The control cabinet on our feeding robot has a front that gives way as a bumper. Behind it we need the fixed body of the cabinet: it encloses the electrics and guides that moving front.

Use the robot's centre plane, the front's outer face as depth zero, and the cabinet's underside as height zero.

Side walls: inner faces at ±388. Back wall: depth 270. Height available: 405. On the back wall is a 600 × 300 electrical panel, centred at height 204, which must come out forwards.

The front rides on four 16 mm rods at ±338, heights 74 and 334, in ball bushes with 37 mm square flanges. Its springs need their seat at depth 96 and push back with 60 N at rest and 147 N at the end of the stroke. It moves 60 mm at 210 mm/s and pushes up to 900 N if driven hard home. Its rim reaches back to depth 102 and slides over the cabinet, 4 mm clear of it all round, to depth 162; a felt wiper on the spring seat closes that gap. A cam at mid height on each side works a switch behind the seat.

Air displaced by the front must escape, through a 5 mm foam filter that keeps the dust out. Cables leave through roof and floor; a beacon and a transmitter with 22 mm stems stand on the roof. Dusty barn, 60 a year.

Roof, spring seat and floor follow each other round the cabinet, so I fold all three from one 2 mm stainless 304 sheet. Flanges of 25 mm rivet it to the side walls, which take the bumper's push.

The upright web stands at depth 96. Its 620 × 330 mm opening lets the panel out with 10 mm to spare at each side, and still leaves 9.5 mm to the bushes' flanges. Rod holes are 18 mm, so only the bushes guide. Each side also has a slot for the cam and clinch-nut holes for bushes and switch.

The front sweeps about 0.32 m² at 0.21 m/s, or 67 L/s. Four floor vents of 92 × 70 mm give 257 cm², so the air leaves at under 3 m/s at first. After 18 mm of stroke the front's rim begins to cover the vents, and at the end only 28 of their 70 mm are open: 103 cm² and 6.5 m/s. With a discharge coefficient of 0.6 that takes about 70 Pa, or 22 N on the front, which adds 15% to the springs' 147 N there. The filter's drag comes on top, 32 N for each 100 Pa, so it must be of coarse, open foam.

Four 32 mm holes take cable grommets, one in the roof and three in the floor. Two 22.3 mm roof holes take the beacon and transmitter.

CAD program (build123d, mm):

```python
"""Cabinet shell. Heights (z) count from 425 mm below the cabinet's underside."""

import math
from build123d import *

SHEET = 2
PLATE = 6
THICK = 10
LAP, RIVET_INSET, RIVET_PITCH = 25, 14, 150  # riveted flanges
RIVET_HOLE = 4.9
GROMMET_HOLE = 32
BUTTON_HOLE = 22.3
SMALL_CLINCH_HOLE = 5.4
HALF = 390
FOOT_HALF = 260
KNEE = 425
TOP = 830
LENGTH = 1480
CABINET = 270
MODULE_Y = 930
MODULE_HALF = 315
BELLY = -180
MODULE_FRONT, MODULE_REAR = MODULE_Y - MODULE_HALF, MODULE_Y + MODULE_HALF
PLUG_Z = 85
REAR_LAP = LENGTH - 2 * SHEET
BIN_FRONT = 455
BOX_FOOT = 8
SPRING_ROOM = 86
SEAT_T = 2
WEB_GAP = SEAT_T + SPRING_ROOM  # from a carrier, a plate on the moving front that holds the rods, to the fixed web that holds their bushes
GUIDE_SPAN = 260
GUIDE_D = 16
BUSH_FLANGE = 6
BUSH_CIRCLE = 38
SWITCH = (66, 30, 30)
SWITCH_OFF = 14
SWITCH_HOLES = 20
CAM_W = 20
WEB_Y = SHEET + PLATE + WEB_GAP
FRONT_GUIDE_X = 338
WEB_OPENING = (620, 330)
CABINET_SHELL = [(CABINET - 0.5, TOP), (WEB_Y, TOP), (WEB_Y, KNEE), (CABINET - 1, KNEE)]
VENT, VENT_Y = (400, 70), 155  # lets the cabinet's air out as the front gives way
DOOR_FOOT = 456
DOOR_TOP = 802
DOOR_Z = (DOOR_FOOT + DOOR_TOP) / 2
BEACON_AT = (297, 215)
TRANSMITTER_AT = (232, 190)
BACK_STANDOFF = 15
BACK_Y = CABINET - BACK_STANDOFF
RELAY_PITCH = 35
SIDE_DUCT = -252
DUCT_Y = BACK_Y - 20
RELAY_XS = [RELAY_PITCH * (k - 5.5) for k in range(12)]
RIGHT, LEFT, BACK, FRONT, UP, DOWN = (1, 0, 0), (-1, 0, 0), (0, 1, 0), (0, -1, 0), (0, 0, 1), (0, 0, -1)
SIDES = (-1, 1)


def seat(at, out, across=None):
    """A place whose z points along out."""
    return Plane(at, x_dir=across or (BACK if abs(Vector(out).Y) < 1e-9 else RIGHT), z_dir=out).location


def circle_of(count, d, start=0, z=0):
    return [Rot(0, 0, start + 360 * k / count) * Pos(d / 2, 0, z) for k in range(count)]


def within(frames, places):
    """Each of the places in each of the frames."""
    return [frame * place for frame in (frames if isinstance(frames, list) else [frames]) for place in (places if isinstance(places, list) else [places])]


def behind(places, grip):
    """The places of the nuts on the far side of a grip."""
    return within(places, Pos(0, 0, -grip) * Rot(180, 0, 0))


def holes(d, places, reach=10):
    with Locations(*places):
        Cylinder(d / 2, 2 * reach, mode=Mode.SUBTRACT)


def folded(panels, metal, t=SHEET, r=SHEET):
    """A sheet folded from panels, each a list of sharp corners on one face. Each panel hangs by an edge on an earlier one; metal points from that face into the first panel."""
    panels = [[Vector(p) for p in panel] for panel in panels]
    faces = [Face(Wire.make_polygon(panel)) for panel in panels]
    winding = [sum((a.cross(b) for a, b in zip(p, p[1:] + p[:1])), Vector()).normalized() for p in panels]
    rims = [[(p[i - 3], p[i - 2], p[i - 1], p[i]) for i in range(len(p))] for p in panels]
    depths, bends = [winding[0] * math.copysign(1, winding[0].dot(Vector(metal)))], []

    def shared(one, other):
        way = (one[2] - one[1]).normalized()
        return all((p - one[1]).cross(way).length < 1e-4 for p in other[1:3]) and 0 < ((other[1] + other[2]) / 2 - one[1]).dot(way) < (one[2] - one[1]).length

    for k in range(1, len(panels)):
        j, old, new = next((j, a, b) for j in range(k) for a in rims[j] for b in rims[k] if shared(a, b))
        into_old, into_new = (winding[i].cross(rim[2] - rim[1]).normalized() for i, rim in ((j, old), (k, new)))
        angle, pivot = into_new.get_angle(-into_old), into_new.cross(into_old).normalized()
        radius = r + t if into_new.dot(depths[j]) > 0 else -r
        setback = abs(radius) * math.tan(math.radians(angle) / 2)
        depths.append(depths[j].rotate(Axis((0, 0, 0), pivot), angle))
        for i, (before, a, b, after), into in ((j, old, into_old), (k, new, into_new)):
            ends = [p + way * (0.1 + setback * max(0, (q - p).dot(way) / max((q - p).dot(into), 1))) for p, q, way in ((a, before, (a - b).normalized()), (b, after, (b - a).normalized()))]
            faces[i] = (faces[i] - Face(Wire.make_polygon([ends[0] - into, ends[1] - into, ends[1] + into * setback, ends[0] + into * setback]))).faces()[0]
        bends.append((j, k, old[1] + into_old * setback, old[1] + into_new * setback, pivot, radius, angle))
    solids = [Solid.extrude(face, depth * t) for face, depth in zip(faces, depths)]
    for j, k, start, end, pivot, radius, angle in bends:
        spans = [[(Vector(v) - p).dot(pivot) for v in faces[i].vertices() if (Vector(v) - p).cross(pivot).length < 1e-4] for i, p in ((j, start), (k, end))]
        a, b = start + pivot * max(map(min, spans)), start + pivot * min(map(max, spans))
        solids.append(Solid.revolve(Face(Wire.make_polygon([a, b, b + depths[j] * t, a + depths[j] * t])), angle, Axis(start + depths[j] * radius, pivot)))
    return solids[0].fuse(*solids[1:], tol=1e-4)


def inside(z):
    """Half the width between the side walls."""
    return FOOT_HALF - SHEET + (HALF - FOOT_HALF) * min(max(z / KNEE, 0), 1)


def on_wall(side, y, z):
    """A place on the outside of a side wall, over the point (y, z) of its inside."""
    out = Vector(side, 0, -(HALF - FOOT_HALF) / KNEE if 0 < z < KNEE else 0).normalized()
    return seat(Vector(side * inside(z), y, z) + out * SHEET, out)


def runs(a, b):
    """The stretches of a cross wall's panel, parted where the side walls kink."""
    kinks = sorted((z for z in (0, KNEE) if min(a[1], b[1]) < z < max(a[1], b[1])), reverse=a[1] > b[1])
    points = [Vector(p) for p in (a, *((a[0] + (b[0] - a[0]) * (z - a[1]) / (b[1] - a[1]), z) for z in kinks), b)]
    return list(zip(points, points[1:]))


def flanged(a, b):
    """The stretches that are long enough for a flange. One that starts at REAR_LAP, as none does here, begins LAP further on."""
    return [(p + (q - p) * (LAP / (p.X - q.X) if p.X == REAR_LAP else 0), q) for p, q in runs(a, b) if (q - p).length > 6 * LAP]


def cross_wall(profile, reaches=SIDES, gap=0):
    """A wall across the body, with mitred flanges against the side walls that it reaches (here both)."""
    edge = lambda side, p, less=0: (side * ((inside(p.Y) - gap - less) if side in reaches else -(SHEET / 2 + less)), p.X, p.Y)
    panels, flanges = [], []
    for a, b in zip(profile, profile[1:]):
        points, less = [Vector(a), *(q for _, q in runs(a, b))], 0 if flanged(a, b) else 2 * SHEET if a[0] >= REAR_LAP else 0.5
        panels.append([edge(-1, p, less) for p in points] + [edge(1, p, less) for p in points[::-1]])
        for p, q in flanged(a, b):
            way = (q - p).normalized()
            left = Vector(-way.Y, way.X) * LAP
            flanges += [[edge(side, v) for v in (p, q, q + left - way * (LAP + 5), p + left + way * (LAP + 5))] for side in SIDES]
    first = Vector(profile[1]) - Vector(profile[0])
    return folded(panels + flanges, (0, -first.Y, first.X))


def flange_points(profile):
    """Where a cross wall's flanges are riveted, as (y, z)."""
    points = []
    for p, q in (run for a, b in zip(profile, profile[1:]) for run in flanged(a, b)):
        way, span = (q - p).normalized(), (q - p).length - 3.2 * LAP
        count = math.ceil(span / RIVET_PITCH - 0.4)
        spots = [(p + q) / 2 + way * span * (k / count - 0.5 if count else 0) + Vector(-way.Y, way.X) * RIVET_INSET for k in range(count + 1)]
        points += [(v.X, v.Y) for v in spots]
    return points


def wall_rivets(profile, sides=SIDES):
    return [on_wall(side, y, z) for side in sides for y, z in flange_points(profile)]


def along(y):
    """The plane of (x, z) sketches at y; it extrudes toward the front."""
    return Plane.XZ.offset(-y)


FRONT_CARRIERS = [seat((side * FRONT_GUIDE_X, SHEET + PLATE, DOOR_Z), BACK, DOWN) for side in SIDES]  # on a carrier's back, z along the stroke
GUIDES = [Pos(end * GUIDE_SPAN / 2, 0) for end in SIDES]
WEB_BACK = Pos(0, 0, WEB_GAP + SHEET)
BUSH_HOLES = circle_of(4, BUSH_CIRCLE, 45, BUSH_FLANGE)
BUSH_SCREWS = within(within(WEB_BACK, GUIDES), BUSH_HOLES)
SWITCH_SCREWS = [Pos(SWITCH_OFF + 20, side * SWITCH_HOLES / 2, SWITCH[2]) for side in SIDES]
WEB_NUTS = behind(BUSH_SCREWS, BUSH_FLANGE + SHEET) + behind(within(WEB_BACK, SWITCH_SCREWS), SWITCH[2] + SHEET)
GROMMETS = {
    "roof": seat((-120, DUCT_Y - 10, TOP), UP), "battery": seat((SIDE_DUCT, DUCT_Y, KNEE), DOWN), "floor left": seat((-70, DUCT_Y, KNEE), DOWN), "floor right": seat((RELAY_XS[9], DUCT_Y, KNEE), DOWN),
    "bulkhead": seat((-200, CABINET, 800), FRONT),
    "box left": seat((-FOOT_HALF - SHEET, 500, -60), LEFT), "box right": seat((FOOT_HALF + SHEET, 480, -60), RIGHT),
    "cover front": seat((-312, MODULE_FRONT, -30), FRONT), "cover rear": seat((-312, MODULE_REAR, -30), BACK), "cover floor": seat((-312, 655, BELLY), DOWN),
    "bin box": seat((455, BIN_FRONT - THICK - PLUG_Z, BOX_FOOT), DOWN),
}


def guide_holes(carriers):
    """What a web needs for its rods, cams, bushes and switches."""
    webs = within(carriers, WEB_BACK)
    holes(GUIDE_D + 2, within(webs, GUIDES))
    holes(SMALL_CLINCH_HOLE, within(carriers, WEB_NUTS))
    with Locations(*within(webs, Pos(-CAM_W / 2, 0))):
        Box(CAM_W + 4, PLATE + 4, 10, mode=Mode.SUBTRACT)


with BuildPart() as shell:
    add(cross_wall(CABINET_SHELL))
    with BuildSketch(along(WEB_Y + SHEET)):
        with Locations((0, DOOR_Z)):
            RectangleRounded(*WEB_OPENING, 8)
    extrude(amount=SHEET, mode=Mode.SUBTRACT)
    with BuildSketch(Plane.XY.offset(KNEE)):
        with Locations((0, VENT_Y)):
            with GridLocations(VENT[0] / 4, 0, 4, 1):
                RectangleRounded(VENT[0] / 4 - 8, VENT[1], 5)
    extrude(amount=SHEET, mode=Mode.SUBTRACT)
    holes(RIVET_HOLE, wall_rivets(CABINET_SHELL))
    holes(GROMMET_HOLE, [GROMMETS[name] for name in ("roof", "battery", "floor left", "floor right")])
    holes(BUTTON_HOLE, [Pos(*BEACON_AT, TOP), Pos(*TRANSMITTER_AT, TOP)])
    guide_holes(FRONT_CARRIERS)

result = shell.part
```
